This bracket swings on a small gearmotor and carries the next link: the arm at two shoulders, the head at the neck. Datum: the motor's axis z, with z = 0 at the gearhead's face and −y toward the next link.

- Gearhead: 20 mm diameter, back to z = −19. Then an 18 mm can, back to z = −33. The bracket must slip over them from the −y side after the motor is fixed.
- Driving hub: face at z = 10, 7 mm spigot, two M2.5 threads at y = ±8.5.
- A bearing plate that runs on the can seats at z = −21.5 and is held by two M2.5 screws at x = ±6, y = −17.5.
- The next link seats at y = −36, centred on z = −5, with two M2.5 screws 8.5 mm to either side along x and, on the arms, a 7 mm spigot.
- Peak torque 1.0 N m.
- Thirty a year, for indoor use.

The bracket must join two supports on either side of a motor that is already in place. I make it a U with unequal cheeks, 33 mm wide outside. The long cheek runs past the axis to the hub. The short one stops 12 mm from the axis, so the 20 mm gearhead passes it with 2 mm to spare; the bearing plate, added afterwards, bridges the rest.

Only the hub's cheek carries torque, so the 24 mm wide base is twisted on its way to the next link. In 1.5 mm 5052-H32 the shear is 3 × 1000/(24 × 1.5²) = 56 MPa. In 1 mm sheet it would be 125, above the alloy's shear yield of about 110.

Laser and two bends make it, and the spigot bores are reamed. The bearing plate's screw holes go through both cheeks. The base is centred 5 mm behind the gearhead's face, midway between the cheeks' outer faces.

CAD program (CadQuery, mm):

```python
"""Shoulder yoke."""

import cadquery as cq

CLEAR = {2: 2.4, 2.5: 2.9, 3: 3.4, 4: 4.5, 6: 6.6}  # ISO 273, medium
ARM_T = 1.5  # brackets of the small joints
BEND_R = 1.5
ARM_B = 24
FLANGE_BOLTS = 8.5
FLANGE_PILOT_D = 7
ARM_HUB_Z = 5
ARM_HUB_L = 5
ARM_YOKE_W = 33
SHOULDER_REACH = 36
ARM_YOKE_TOP = ARM_HUB_Z + ARM_HUB_L + ARM_T
ARM_YOKE_MID, SHORT_CHEEK = ARM_YOKE_TOP - ARM_YOKE_W / 2, 12
PLATE_BOLTS = (6, 17.5)

FLANGE_PAIR = [(-FLANGE_BOLTS, 0), (FLANGE_BOLTS, 0)]
PLATE_PAIR = [(-PLATE_BOLTS[0], -PLATE_BOLTS[1]), (PLATE_BOLTS[0], -PLATE_BOLTS[1])]


def flange_seat(plane, depth):
    return (
        cq.Workplane(plane)
        .circle(FLANGE_PILOT_D / 2)
        .pushPoints(FLANGE_PAIR)
        .circle(CLEAR[2.5] / 2)
        .extrude(depth)
    )


reach = SHOULDER_REACH

r, far = ARM_B / 2, ARM_YOKE_TOP - ARM_YOKE_W

# A round head at the origin on a strip that runs toward -y.
outline = (
    cq.Workplane("XY")
    .moveTo(-r, 0)
    .threePointArc((0, r), (r, 0))
    .lineTo(r, -reach - 1)
    .lineTo(-r, -reach - 1)
    .close()
    .extrude(ARM_YOKE_W, both=True)
)

part = (
    cq.Workplane("YZ")
    .polyline([
        (r + 1, ARM_YOKE_TOP),
        (-reach, ARM_YOKE_TOP),
        (-reach, far),
        (-SHORT_CHEEK, far),
        (-SHORT_CHEEK, far + ARM_T),
        (-reach + ARM_T, far + ARM_T),
        (-reach + ARM_T, ARM_YOKE_TOP - ARM_T),
        (r + 1, ARM_YOKE_TOP - ARM_T),
    ])
    .close()
    .extrude(r + 1, both=True)
    .edges("|X").edges(">>Y[1]").fillet(BEND_R)
    .edges("|X").edges("<Y").fillet(BEND_R + ARM_T)
    .intersect(outline)
)

part = part.cut(flange_seat(cq.Plane((0, 0, 0), (0, 1, 0), (0, 0, 1)), ARM_YOKE_TOP))
part = part.cut(
    cq.Workplane("XY").pushPoints(PLATE_PAIR).circle(CLEAR[2.5] / 2).extrude(ARM_YOKE_W, both=True)
)
part = part.cut(flange_seat(cq.Plane.named("XZ", origin=(0, 0, ARM_YOKE_MID)), reach))

result = part
```
